A motor shaft plugs into this pinion, which drives a wheel at 8:1 in a conveyor gearmotor. It runs at 1,400 rpm and sees 3.0 Nm in a jam; allow 13 % more. z starts at the middle of the wheel's teeth and points to the motor.

- Wheel: 88 teeth, normal module 0.8, 20 degree pressure angle, left-hand helix of 8.1 degrees, profile shift -0.35, 12 mm wide, axis 40 mm away.
- Bearings: 7 mm bore at z -20 to -11, pressed on last; 12 mm bore at z 19 to 27, fitted from the tooth end.
- Motor shaft: 14 mm, tip at z 34, 5 mm key from z 38 to 58. The motor's spigot begins at z 61.4.
- Lip seal for 25 mm at z 52 to 59.
- Behind the second bearing the housing bore is 26 mm.

It runs in splashed oil for 8,000 hours. We have no means of grinding gear flanks. Make 20,000 a year.

At 8:1 against 88 teeth the pinion has 11, and its root is only 7.45 mm across. A 14 mm motor shaft can't go inside that, so the teeth stand in front of the shaft and a 25 mm keyed sleeve follows behind, all in one piece.

Eleven teeth would be undercut. A shift of (17 - 11) / 17 = 0.35 avoids it and matches the wheel. The tip is then 11.05 mm, so the 12 mm bearing passes over the teeth to its seat.

The hob runs out over the 7 mm journal in front and into a 7.4 mm neck behind, which has 2 mm coves at its ends. In a jam, with the 13 % added, the teeth push with about 810 N. Between bearings 38.5 mm apart that bends the root with 810 x 15.5 x 23 / 38.5 = 7.5 Nm, or about 185 MPa.

I use 16MnCr5, turned and hobbed, with a thin hard case so that the unground flanks move little. They are polished; seats and bore are ground. The keyway ends in a relief groove for the slotting tool.

The part in CadQuery (millimetres):

```python
"""Pinion."""

from math import acos, atan, copysign, cos, degrees, pi, radians, sin, tan
import cadquery as cq


def stepped(start, z, steps, end, lead=None, edge=0.5):
    """Turned outline: a face from diameter start at z, chamfered steps (diameter, to z), and a face to diameter end. The first may have a lead-in (rise, length)."""
    points = [(start / 2, z)]
    for d, to in steps:
        rise = d / 2 - points[-1][0]
        c, run = lead or [edge if abs(rise) > 2 * edge else abs(rise)] * 2
        points += [(d / 2 - copysign(c, rise), z), (d / 2, z + copysign(run, to - z)), (d / 2, to)]
        z, lead = to, None
    return list(dict.fromkeys((round(r, 4), round(h, 4)) for r, h in points + [(end / 2, z)]))


SEAT = 0.01
SOCKET_PLAY, SOCKET_MOUTH, RELIEF = 0.03, 1, 3.15  # IEC inputs: F7 bore for a j6 shaft, its chamfer, the groove in which its keyway ends
CENTRE_DEPTH = 2.5
LIP_LEAD = (1.4, 3.5)
BEARINGS = {6001: (12, 28, 8), 637: (7, 26, 9)}
KEYS = {5: (5, 5, 3, 2.3)}
INPUT_FACE = 112.5
OFFSET = 40
PLATE = 8
GASKET = 0.5
CASE_LENGTH = 68
GASKET_SET = 0.05  # what the hard fibre gives under its screws
CASE_X = INPUT_FACE + PLATE + GASKET - GASKET_SET
ADAPTER_X = CASE_X + CASE_LENGTH
PLATE_BOSS = 20.5
SNOUT_TIP = -26
GEAR_X, GEAR_MODULE, PINION_TEETH, GEAR_TEETH, GEAR_WIDTH, SHIFT, GEAR_BACKLASH = 144, 0.8, 11, 88, 12, 0.35, 0.05
GEAR_HELIX = degrees(acos(GEAR_MODULE * (PINION_TEETH + GEAR_TEETH) / 2 / OFFSET))
PINION_PITCH = 2 * OFFSET * PINION_TEETH / (PINION_TEETH + GEAR_TEETH)
PINION_TIP = PINION_PITCH + 2 * GEAR_MODULE * (1 + SHIFT)
PINION_FROM, PINION_TO, PINION_NECK, COVE = INPUT_FACE + PLATE_BOSS - GEAR_X, GEAR_WIDTH / 2 + 1, 7.4, 2
PINION_SEAT = ADAPTER_X + SNOUT_TIP - GEAR_X
NECK_END, PINION_SHOULDER, PINION_CLIP = PINION_SEAT - 2.5, PINION_SEAT + BEARINGS[6001][2], (11.5, PINION_SEAT - 1.1, 1.1)
SLEEVE, SLEEVE_END, SLEEVE_DEPTH, SLEEVE_KEYWAY = 25, 60, 28, 24
PINION_NOSE = stepped(0, PINION_FROM - BEARINGS[637][2], [(7 + SEAT, PINION_FROM)], PINION_TIP)
PINION_JOURNAL = [*stepped(PINION_TIP, NECK_END, [(12 + SEAT, PINION_SHOULDER)], 16), (8, PINION_SHOULDER + 1)]
PINION_SLEEVE = stepped(12, SLEEVE_END, [(SLEEVE, PINION_SHOULDER + 4)], SLEEVE, LIP_LEAD)
MOTOR_SHAFT = 14


def turned(outline):
    return cq.Workplane("XZ").polyline(outline).close().revolve(360, (0, 0), (0, 1))


def tube(bore, d, z0, z1):
    return turned([(bore / 2, z0), (d / 2, z0), (d / 2, z1), (bore / 2, z1)])


def centre_hole(z, way):
    """A 60 degree centre in the end face at z."""
    return turned([(0, z), (CENTRE_DEPTH * tan(radians(30)), z), (0, z - way * CENTRE_DEPTH)])


def hub_keyway(bore, key, z0, z1):
    width, _, _, depth = KEYS[key]
    return cq.Workplane(origin=(0, 0, z0)).box(bore / 2 + depth, width, z1 - z0, centered=(False, True, False))


def relief_diameter(bore, key):
    return bore + 2 * KEYS[key][3] + 0.6


def input_socket(bore, key, z, depth, keyway):
    """A blind keyed bore in the end face at z, with its chamfer and the relief groove for the slotting tool."""
    r, relief = (bore + SOCKET_PLAY) / 2, relief_diameter(bore, key) / 2
    socket = turned([
        (0, z), (r + SOCKET_MOUTH, z), (r, z - SOCKET_MOUTH),
        (r, z - keyway), (relief, z - keyway), (relief, z - keyway - RELIEF), (r, z - keyway - RELIEF),
        (r, z - depth), (0, z - depth - r / tan(radians(70))),
    ])
    return socket.union(hub_keyway(bore, key, z - keyway, z))


def toothed(module, teeth, helix, shift, backlash, z0, z1):
    """Involute helical teeth from z0 to z1; at z = 0 one tooth lies on +x."""
    slant, pressure, gap = radians(helix), radians(20), 2 * pi / teeth
    alpha, pitch = atan(tan(pressure) / cos(slant)), module * teeth / 2 / cos(slant)
    base, tip, root = pitch * cos(alpha), pitch + module * (1 + shift), pitch - module * (1.25 - shift)
    half = (pi / 2 + 2 * shift * tan(pressure)) / teeth - backlash / 2 / pitch + tan(alpha) - alpha
    twist = tan(slant) / pitch
    flank = [(r, half - tan(acos(base / r)) + acos(base / r)) for r in (base + (tip - base) * (k / 5) ** 1.5 for k in range(6))]
    foot, crest = flank[0][1], flank[-1][1]

    def polar(r, a, turn):
        return r * cos(a + turn), r * sin(a + turn)

    outline = cq.Workplane(origin=(0, 0, z0)).moveTo(*polar(base, -foot, twist * z0))
    for k in range(teeth):
        turn = twist * z0 + k * gap
        outline = (
            outline
            .spline([polar(r, -a, turn) for r, a in flank[1:]], includeCurrent=True)
            .threePointArc(polar(tip, 0, turn), polar(tip, crest, turn))
            .spline([polar(r, a, turn) for r, a in flank[-2::-1]], includeCurrent=True)
            .lineTo(*polar(root, foot, turn))
            .lineTo(*polar(root, gap - foot, turn))
            .lineTo(*polar(base, gap - foot, turn))
        )
    return outline.close().twistExtrude(z1 - z0, degrees(twist * (z1 - z0)))


def clip_groove(d, z, width):
    return tube(d, d + 4, z, z + width)


# run-out for the hob, with a cove at each end
run_out = (
    cq.Workplane("XZ")
    .placeSketch(
        cq.Sketch()
        .push([((PINION_NECK + PINION_TIP) / 2, (PINION_TO + NECK_END) / 2)])
        .rect(PINION_TIP, NECK_END - PINION_TO)
        .reset()
        .vertices()
        .fillet(COVE)
    )
    .revolve(360, (0, 0), (0, 1))
)

result = (
    turned(PINION_NOSE + PINION_JOURNAL + PINION_SLEEVE[::-1] + [(0, SLEEVE_END)])
    .cut(tube(PINION_NECK, 2 * PINION_TIP, PINION_FROM, NECK_END - COVE))
    .union(toothed(GEAR_MODULE, PINION_TEETH, GEAR_HELIX, SHIFT, GEAR_BACKLASH, PINION_FROM, PINION_TO + COVE))
    .cut(run_out)
    .cut(input_socket(MOTOR_SHAFT, 5, SLEEVE_END, SLEEVE_DEPTH, SLEEVE_KEYWAY))  # takes the IEC 71 shaft
    .cut(clip_groove(*PINION_CLIP))
    .cut(centre_hole(PINION_NOSE[0][1], -1))
)
```
